Two batteries on a drone feed four motor controllers through a common conductor for each pole. Please design that conductor.

Datum is the middle of the group, seen from above. For plus, the battery tabs (14 mm wide, 6 mm thick) have M5 holes at (22, −88) and (−22, 88). Controller cables end in M5 lugs, 11 mm wide and 2.5 mm thick, at (22, −64), (22, 42), (−22, 64) and (−22, −42). A small supply lug sits at (−22, 14). All lugs point away from x = 0.

For minus, every y changes sign, and the conductor lies on the upper face of the tabs instead of the lower. The tabs' thickness separates the poles.

Hover draws 220 A, which one battery may have to supply alone; peaks reach 560 A from both. Damp air, steady vibration. We buy 800 a year, half for each pole.

The minus terminals are the plus ones turned over about x, so one flat part serves both poles. It is laser-cut from 6.35 mm copper, tapped M5 and tinned against damp.

A 12 mm spine runs down the middle, with a short arm to each lug and a 14 mm wide pad at each battery tab. The spine's section is 76 mm². All 220 A from one battery would give 2.9 A/mm²; a shared peak of 280 A from each end gives 3.7 A/mm².

The thickness also provides the threads: 6.35 mm is 1.27 diameters for M5, so no loose nuts are needed under the bars. The arms follow the staggered lugs. Seen from above, a lug on the lower bar therefore lies beside the upper bar's arm, 10.5 mm away, and its screw can be reached from above. Corners are rounded to 3 mm.

The model, in build123d:

```python
"""Bus bar."""

import math
from build123d import *

HEAVY_PLATE = 6.35
BUS_X = 22
BUS_W = 12
BUS_TAB = 88
TAB_W = 14
BUS_NEAR = 64
BUS_FAR = 42
BUS_FEED = 14


def round_holes(d, places):
    with Locations(*places):
        Circle(d / 2, mode=Mode.SUBTRACT)


BUS_PADS = [(BUS_X, -BUS_TAB), (-BUS_X, BUS_TAB)]
BUS_LUGS = [(s * BUS_X, s * y) for s in (1, -1) for y in (-BUS_NEAR, BUS_FAR)] + [(-BUS_X, BUS_FEED)]

with BuildPart() as bar:
    with BuildSketch() as sketch:
        Rectangle(BUS_W, 2 * BUS_NEAR + BUS_W)
        with Locations(*[(math.copysign(BUS_X / 2 + TAB_W / 4, x), y) for x, y in BUS_LUGS]):
            Rectangle(BUS_X + TAB_W / 2, BUS_W)
        with Locations(*[(x, math.copysign(BUS_NEAR + BUS_TAB, y) / 2) for x, y in BUS_PADS]):
            Rectangle(TAB_W, BUS_TAB - BUS_NEAR + BUS_W)
        fillet(sketch.vertices(), 3)
        round_holes(5, BUS_PADS + BUS_LUGS)
    extrude(amount=HEAVY_PLATE)

result = bar.part
```
